Please draw the inner end of a removable drone arm. Lengths run outward from the mouth of the body's socket.

The socket's bore is 50 mm H8, free to −68 outside a 39 mm circle, where the body's connector stands. On top, a 4 mm key stands in to radius 23.3 from −70 to −42, and a screw's tip to 23.75 at −20. A nut, M62 × 1.5, pulls the arm against the socket's 60 mm mouth. Its collar, 52.6 mm in bore, lies from 4 to 8 mm. It must not shake loose, and rain must stay out.

A carbon tube, 52 mm outside and 49 inside, starts at 8.5; an M3 screw enters it from above at 14.5. A connector plate, 43.8 mm across and 2.5 thick, has its outer face at −53. A 3.9 mm lug on it, under the key, reaches to radius 23.1. The leads pass through the middle.

The rotor lifts with 145 N at 556 mm. Crews plug arms in daily; we build 900 a year.

At the mouth the arm bends with 145 N × 0.556 m = 81 N·m. I turn the piece from 6061 tube, hollow for the leads.

The spigot is 49.92 mm across and 60 long. I relieve its middle to 47.5 mm, so it bears on a land at each end and slides in easily. The front land has a groove for an O-ring. That section, 47.5 over a 45 mm bore, sees about 40 MPa.

A 58 mm flange, 4 mm thick, takes the nut's pull. Just beyond it a second groove holds an O-ring that drags on the nut's collar.

The keyway is 4.1 mm wide and 1.8 deep. It is open at the end and runs on to −16, past the screw's tip. A notch in its floor takes the plate's lug.

The tail, 48.6 mm across and 60 long, leaves 0.2 mm for adhesive in the tube. Its wall is 1.8 mm under the screw, for thread, and 1.1 beyond.

The model, in CadQuery:

```python
"""Arm plug. z runs outward from the socket's mouth, and -x is up. The keyway runs on past the key screw's tip, and a notch in its floor clocks the connector plate."""

import cadquery as cq

BOND = 0.2
SPIGOT_D, SPIGOT_L, SPIGOT_PLAY = 50, 60, 0.08  # H8/e8
PLUG_DEPTH = 7
PLUG_BACK = PLUG_DEPTH - SPIGOT_L
FLANGE_D, FLANGE_T = 58, 4
NUT_D = 70
ARM_START = 8.5
ARM_ROOT_D = 52
ARM_WALL = 1.5
TAIL_L, TAIL_BORE, PLUG_BORE, PLUG_MOUTH, PLUG_STOP = 60, 46.4, 45, 44, 42
TAIL_D, TAIL_END = ARM_ROOT_D - 2 * (ARM_WALL + BOND), ARM_START + TAIL_L
SEAL_D = 47.5
SEAL_AT = -8
SEAL_GROOVE = 2
DRAG_D, DRAG_AT = 50, 6.3  # this O-ring drags on the nut with about 0.9 N m; shaking at 10 g turns it with 0.2
KEY_AT, KEEPER_AT = -20, 14.5
KEY_W = 4
KEYWAY_W, KEYWAY_DEPTH = KEY_W + 0.1, 1.8
KEYWAY_R = SPIGOT_D / 2 - KEYWAY_DEPTH
PLUG_SPIGOT = [(SPIGOT_D - SPIGOT_PLAY - 1, -SPIGOT_L), (SPIGOT_D - SPIGOT_PLAY, 1 - SPIGOT_L), (SPIGOT_D - SPIGOT_PLAY, 0), (FLANGE_D - 0.6, 0), (FLANGE_D, 0.3)]
PLUG_WAIST = [(SPIGOT_D, -42), (SEAL_D, -39.5), (SEAL_D, -14.5), (SPIGOT_D, -12)]  # the spigot bears on a land at each end
PLUG_TAIL = [(FLANGE_D, FLANGE_T), (ARM_ROOT_D, FLANGE_T), (ARM_ROOT_D, ARM_START), (TAIL_D, ARM_START), (TAIL_D, TAIL_END - 0.5), (TAIL_D - 1, TAIL_END)]
PLUG_INSIDE = [(TAIL_BORE + 0.6, TAIL_END), (TAIL_BORE, TAIL_END - 0.3), (TAIL_BORE, KEEPER_AT + 5.5), (PLUG_BORE, KEEPER_AT + 4),
               (PLUG_BORE, PLUG_BACK + 3.5), (PLUG_STOP, PLUG_BACK + 2)]
PLUG_SEAT = [(PLUG_STOP, PLUG_BACK), (PLUG_MOUTH, PLUG_BACK), (PLUG_MOUTH, 0.4 - SPIGOT_L), (PLUG_MOUTH + 0.8, -SPIGOT_L)]


def lathe_section(*rows):
    """Half the section of a round piece, from rows of diameter and height."""
    return cq.Workplane("XZ").polyline([(d / 2, z) for d, z in rows]).close()


def groove_section(bottom, start, width):
    """A groove that is open to the outside, from its bottom's diameter."""
    return lathe_section((bottom, start), (2 * bottom, start), (2 * bottom, start + width), (bottom, start + width))


KEY_PLANE = cq.Plane(origin=(-KEYWAY_R, 0, 0), xDir=(0, 0, 1), normal=(-1, 0, 0))  # the keyway's floor; its x runs along the arm


def keyway_outline(end):
    """A slot that is open at the spigot's end."""
    return cq.Workplane(KEY_PLANE).center((end - KEYWAY_W - SPIGOT_L) / 2, 0).slot2D(end + SPIGOT_L + KEYWAY_W, KEYWAY_W)


KEYWAY_END, NOTCH_END = KEY_AT + KEY_W, PLUG_BACK + KEYWAY_W / 2

keyway = keyway_outline(KEYWAY_END).extrude(2 * KEYWAY_DEPTH)
notch = keyway_outline(NOTCH_END).extrude(-KEYWAY_DEPTH)
keeper_hole = cq.Workplane("YZ", origin=(0, 0, KEEPER_AT)).circle(3 / 2).extrude(-NUT_D)  # M3

plug = lathe_section(*PLUG_SPIGOT, *PLUG_TAIL, *PLUG_INSIDE, *PLUG_SEAT).revolve()
plug = plug.cut(lathe_section(*PLUG_WAIST).revolve())
for bottom, at in ((SEAL_D, SEAL_AT), (DRAG_D, DRAG_AT)):
    plug = plug.cut(groove_section(bottom, at - SEAL_GROOVE / 2, SEAL_GROOVE).revolve())
plug = plug.cut(keyway).cut(notch).cut(keeper_hole)

result = plug
```
